A toothed belt on a small pinion has to be kept from climbing into the cover above it. The pinion's shaft is upright; heights are from the pinion's top face.

1. Above the pinion the shaft continues as a 12 mm journal.
2. At height 5 a 6001 bearing begins. Its inner ring is 17.1 mm outside, and must be held off the pinion without anything rubbing on the outer ring.
3. The belt is 15 mm wide and its back runs at 24.6 mm diameter. Its upper edge must not pass the pinion's top face.
4. A fixed housing begins at height 4.5, outside 28 mm diameter. A plate with a 36.2 mm hole begins at 1.8.
5. The part turns with the shaft at up to 1,150 rpm and carries only the belt's side drift.
6. 1,000 pieces a year.

One turned ring can be both the belt's flange and the bearing's spacer, so I make it from 6061-T6 bar in a single small part.

The flange is 30 mm across, which is 2.7 mm beyond the belt's back on each side, and it stays 3.1 mm inside the plate's hole. It is 1.5 mm thick, so about 3 mm remains below the fixed housing. The belt's drift is a light load, and this thickness is easy to turn flat.

Above it a 16 mm hub brings the length to 5 mm. The hub is narrower than the bearing's 17.1 mm inner ring, so it can't touch the outer one. The bore is 12.1 mm, a loose slide on the journal, because the faces locate the ring and not the bore. A 0.5 mm chamfer at the pinion's end of the bore leads it onto the journal.

The part in build123d (millimetres):

```python
"""Belt guide."""

import math
from build123d import *

LEAD_IN = 0.5
JOURNAL_D = 12
GUIDE_D, GUIDE_T, GUIDE_HUB_D, GUIDE_L = 30, 1.5, 16, 5


def corner_arcs(corners):
    """Start, middle and end of the arc at each corner."""
    arcs = []
    for before, (x, y, r), after in zip(corners[-1:] + corners[:-1], corners, corners[1:] + corners[:1]):
        p, u, v = Vector(x, y), Vector(before[0] - x, before[1] - y).normalized(), Vector(after[0] - x, after[1] - y).normalized()
        half = math.radians(u.get_angle(v)) / 2
        arcs.append((p + u * (r / math.tan(half)), p + (u + v).normalized() * (r / math.sin(half) - r), p + v * (r / math.tan(half))))
    return arcs


def outline(corners):
    """A face from corners (x, y, radius)."""
    arcs, edges = corner_arcs(corners), []
    for (start, middle, end), (following, _, _) in zip(arcs, arcs[1:] + arcs[:1]):
        if (start - end).length > 1e-6:
            edges.append(Edge.make_three_point_arc(start, middle, end))
        if (end - following).length > 1e-6:
            edges.append(Edge.make_line(end, following))
    return Face(Wire(edges))


def turned(*profile):
    """A solid about z from corners (r, z) or (r, z, radius)."""
    return Solid.revolve(Plane.XZ * outline([(*corner, 0)[:3] for corner in profile]), 360, Axis.Z)


bore = JOURNAL_D / 2 + 0.05
with BuildPart() as guide:
    add(turned((bore + LEAD_IN, 0), (GUIDE_D / 2, 0), (GUIDE_D / 2, GUIDE_T), (GUIDE_HUB_D / 2, GUIDE_T), (GUIDE_HUB_D / 2, GUIDE_L), (bore, GUIDE_L), (bore, LEAD_IN)))

result = guide.part
```
